After cutting, the saw's table carries the wafer to the right, under a partition, to the operator. Air must dry it on the way. Design what spreads this air; 120 a year.

Coordinates: x right from the partition's right face, y back from the wafer's centre, z up from the partition's lower edge.

- Wafer: 200 mm across, on a chuck whose face is at z -39.
- Partition: carries the part, from y -199 to the rear wall, where it has a flange out to x 20.
- Air: 50 L/min, already throttled. It comes through the rear wall (dry face y 170) at x 34, z 210, by a grommet of 8 mm bore. A push-in union behind the wall grips 18 mm of 8 mm pipe.
- Microscope: its arm's left side is at x 34, up to z 118. Its body begins at x 27 and reaches back to y 132.

Water and slurry splash everywhere.

One bent pipe can be both supply and nozzle bar, with no hose joint inside the wet chamber. It is 304 tube, 8 mm with a 1.5 mm wall, bent to 16 mm radius, welded to the partition and passivated.

Thirteen 1 mm holes at 20 mm pitch point straight down. They span 240 mm, 20 mm past the wafer on each side, and blow from 40 mm above the chuck. Together they have 10.2 mm², so 50 L/min leaves at 833,000 / 10.2, or about 82 m/s. The 5 mm bore has nearly twice that area, so the far holes still get air.

The pipe rises 10 mm behind the microscope's body and leans 30 mm to the right. This keeps it 9 mm clear of the arm and takes it round the partition's flange. It ends 25 mm behind the wall, for the union. The front end is tapped M6 for a plug.

The part in build123d (millimetres):

```python
"""Air curtain pipe. Its origin is the middle of its front end, at x 4, y -194, z 5 in the brief's coordinates.
The constants that give places count from the saw's own datum."""

from build123d import *

CUT = Mode.SUBTRACT
THICK_SHEET = 2
CHUCK_Y = 250
PARTITION_X, PARTITION_Z = 14, 982
RINSE_Z = 1192
CURTAIN_D, CURTAIN_WALL, CURTAIN_YS, CURTAIN_PITCH, JET_D = 8, 1.5, (56, 396, 445), 20, 1
CURTAIN_INLET_X = 50


def point(at, *local):
    return tuple((at * Pos(*local)).position)


CURTAIN = Pos(PARTITION_X + THICK_SHEET + CURTAIN_D / 2, CURTAIN_YS[0], PARTITION_Z + 5)


def across(axis, at):
    return {"x": Plane.YZ.offset(at), "y": Plane.XZ.offset(-at), "z": Plane.XY.offset(at)}[axis]


def bores(axis, ends, d, spots=((0, 0),)):
    with Locations(across(axis, sum(ends) / 2)):
        with Locations(*spots):
            Cylinder(d / 2, max(ends) - min(ends), mode=CUT)


def piped(path, d, bore):
    """A tube swept along a path."""
    with BuildSketch(Plane(path @ 0, z_dir=path % 0)) as section:
        Circle(d / 2)
        Circle(bore / 2, mode=CUT)
    sweep(section.sketch, path)


def route(points, r):
    with BuildLine() as line:
        FilletPolyline(*points, radius=r)
    return line.wire()


CURTAIN_PATH = [(0, 0, 0), (0, CURTAIN_YS[1] - CURTAIN_YS[0], 0), *[point(CURTAIN.inverse(), CURTAIN_INLET_X, y, RINSE_Z) for y in CURTAIN_YS[1:]]]
CURTAIN_JETS = [CHUCK_Y - CURTAIN_YS[0] + CURTAIN_PITCH * k for k in range(-6, 7)]

with BuildPart() as pipe:
    piped(route(CURTAIN_PATH, 2 * CURTAIN_D), CURTAIN_D, CURTAIN_D - 2 * CURTAIN_WALL)
    bores("z", (-CURTAIN_D / 2, 0), JET_D, [(0, y) for y in CURTAIN_JETS])
    bores("y", (0, 8), 6)  # takes the plug

result = pipe.part
```
